In a simulator's rudder, each pedal's sole plate is joined to the turning bar by two upright supports. They also set the pedal's slope. The datum is the bar's axis; y runs up along the sole.

- The bar is a 30 mm square steel tube with 6 mm corners. Both its ends are free during assembly.
- The sole's underside is a plane 24 mm from the bar's axis, leaning 20° against the bar's upright faces.
- The sole reaches from y −80 to y 98.
- The pilot can push with 500 N near the sole's upper end, shared by two supports.
- All joints are welded, and the slope should come right without a fixture.
- Indoors; eight a year.

To get the slope without a fixture, the angle is cut into the part. A square hole of 30.3 mm, turned by 20°, slides over the bar and sets the angle, as long as the rib is not turned over. The straight front edge, 24 mm from the hole's middle, then gives the sole its plane. The hole's 5 mm corners clear the tube's 6 mm ones.

The rib is laser-cut from 3.04 mm S235, which welds to bar and sole. The hole leaves at least 6 mm of steel towards the sole and 7 mm behind.

Above the hole the rib is 44 mm deep. With 250 N acting 70 mm higher, the stress there is 18 MPa, and it stays below 35 MPa along the taper. It tapers to 6 mm at both ends, at y −65 and y 88, because the bending fades out there. The rear corners are rounded by 10 mm.

The model, in OpenSCAD:

```openscad
// Pedal rib. Two of these go over the bar, and set a pedal at its slope on their edge at x = -PEDAL_OFFSET.

$fn = 96;

GA11 = 3.04;
BAR = 30;
BAR_R = 6;
PEDAL_TILT = 20;
PEDAL_OFFSET = 24;
PEDAL_TOP = 93;
HEEL_DROP = 25;

eps = 0.01;

// The corners along the pedal stay sharp, the ones away from it are rounded.
pedal_side = [
    [-PEDAL_OFFSET + 6, PEDAL_TOP - 5],
    [-PEDAL_OFFSET, PEDAL_TOP - 5],
    [-PEDAL_OFFSET, -HEEL_DROP - 40],
    [-PEDAL_OFFSET + 6, -HEEL_DROP - 40]
];
far_side = [
    [PEDAL_OFFSET + 3, -16],
    [PEDAL_OFFSET - 6, 32]
];

module outline() {
    hull() {
        polygon(pedal_side);
        offset(r = 10) offset(delta = -10)
            polygon(concat(pedal_side, far_side));
    }
}

module bar_section() {
    rotate(PEDAL_TILT)
        offset(r = BAR_R - 1)
            square(BAR + 0.3 - 2 * (BAR_R - 1), center = true);
}

difference() {
    linear_extrude(height = GA11) outline();
    translate([0, 0, -eps])
        linear_extrude(height = GA11 + 2 * eps) bar_section();
}
```
